- On a key lock's spindle, this piece blocks a sliding latch when locked and lets it pass when unlocked. The key turns it 90 degrees.
- Datum: the spindle's axis. The spindle is 5 mm in diameter with two flats 4 mm apart, parallel to the blocking direction, and is 9 mm long. An M5 locking nut, at most 6.2 mm high, holds the piece on.
- The slider ends in a flat nose, 7 mm wide, 15.8 mm from the axis and square to the blocking direction. Locked, it may move 0.5 mm at most. Unlocked, it comes 6 mm nearer.
- Worst load: 185 N from the nose towards the axis. None of it may try to turn the lock, whose pins are small.
- Indoor air; 50,000 a year.

The main demand is that 185 N on the tip makes no torque. The tip is therefore an arc about the spindle, of 15.5 mm radius. A flat nose can only press on it along a radius, through the axis. The arc also keeps the same 0.3 mm gap as it swings past the nose.

The arm is 7 mm wide and 2 mm thick: 185 N / 14 mm² = 13 MPa, so plain DC01 steel is enough. It is stamped, with hole and outline cut in one stroke, then tumbled and zinc-plated. With the nut, at most 8.2 mm of the 9 mm spindle is used.

The hub is 11.6 mm across. That leaves 3.2 mm of metal at the hole's ends, and the released nose stops 4 mm short of it. The hole has 0.1 mm of fit over the spindle and its flats. Outer corners are rounded by 1 mm.

The part in OpenSCAD (millimetres):

```openscad
// Cam. Its tip is an arc about the spindle, so force on the slider cannot turn the lock.

$fn = 96;

SPINDLE_D = 5;
SPINDLE_FLATS = 4;
CAM_R = 15.5;
CAM_HUB = 11.6;
CAM_W = 7;
CAM_T = 2;
CAM_CORNER = 1;
CAM_FIT = 0.1;

module double_d(diameter, flats) {
    intersection() {
        circle(d = diameter);
        square([diameter + 1, flats], center = true);
    }
}

module arm() {
    intersection() {
        translate([-(CAM_R + 1) / 2, 0])
            square([CAM_R + 1, CAM_W], center = true);
        circle(r = CAM_R, $fn = 192);
    }
}

// Rounds the tip's corners and the inner corners between arm and hub.
module outline() {
    offset(r = CAM_CORNER) offset(delta = -CAM_CORNER)
        offset(r = -CAM_CORNER) offset(delta = CAM_CORNER)
            union() {
                circle(d = CAM_HUB);
                arm();
            }
}

module cam() {
    translate([0, 0, -CAM_T])
        linear_extrude(CAM_T)
            difference() {
                outline();
                double_d(SPINDLE_D + CAM_FIT, SPINDLE_FLATS + CAM_FIT);
            }
}

cam();
```
